- Clamps a flanged bush to a 3 mm aluminium plate, so that an arm can swing on the bush. Used in fresh water.
- Stack, from under the pin's head: bush 6.2 long, bore 4.0, flange 9 across; plate with a 4.0 hole; M4 washer 0.8; M4 locknut 5 high.
- The arm pushes sideways on the bush with 19 N, reversing at 3 Hz, and with 154 N in a jam. The force acts 3.1 from the plate.
- The pin must be held from the head's side while the nut is tightened.
- Four per machine, twenty a year.

A stock M4 x 16 screw is threaded almost to its head, which would put thread roots at the plate's face, where the bending is greatest. This pin has a plain 3.99 mm shank for the first 9 mm, so that section stays whole.

There, a jam gives 154 x 3.1 = 480 N mm on 6.2 mm3, or 77 MPa even if the bush helps nothing. Stainless 303 bears that, resists fresh water and turns well.

The stack is 6.2 + 3 + 0.8 + 5 = 15 mm, so a 16 mm length brings the end 1 mm through the locknut. The M4 thread takes the last 7 mm and begins just inside the plate, which lets the nut clamp fully.

The head is 5.5 mm across and 1.6 mm high, and bears on the bush's flange. A slot 0.8 mm wide holds it against turning.

The part in CadQuery (millimetres):

```python
"""Joint pin. Origin: under the head."""

import cadquery as cq

LEAD_IN = 0.3
M4 = 4
M4_CORE = 3.3
PIN_D, PIN_L, PIN_THREAD = 4, 16, 7  # shank and thread
PIN_PLAY = 0.01
PIN_HEAD_D, PIN_HEAD_H = 5.5, 1.6
PIN_SLOT_W, PIN_SLOT_DEPTH = 0.8, 0.7

pin = (
    cq.Workplane("XY")
    .circle(PIN_HEAD_D / 2)
    .extrude(PIN_HEAD_H)
    .faces("<Z")
    .workplane()
    .circle((PIN_D - PIN_PLAY) / 2)
    .extrude(PIN_L - PIN_THREAD)
    .faces("<Z")
    .workplane()
    .circle(M4 / 2)
    .extrude(PIN_THREAD)
)
pin = pin.faces(">Z").edges().chamfer(LEAD_IN)
pin = pin.faces("<Z").edges().chamfer((M4 - M4_CORE) / 2)

# the slot runs out past the head on both sides
result = (
    pin.faces(">Z")
    .workplane(origin=(0, 0, PIN_HEAD_H))
    .rect(2 * PIN_HEAD_D, PIN_SLOT_W)
    .cutBlind(-PIN_SLOT_DEPTH)
)
```
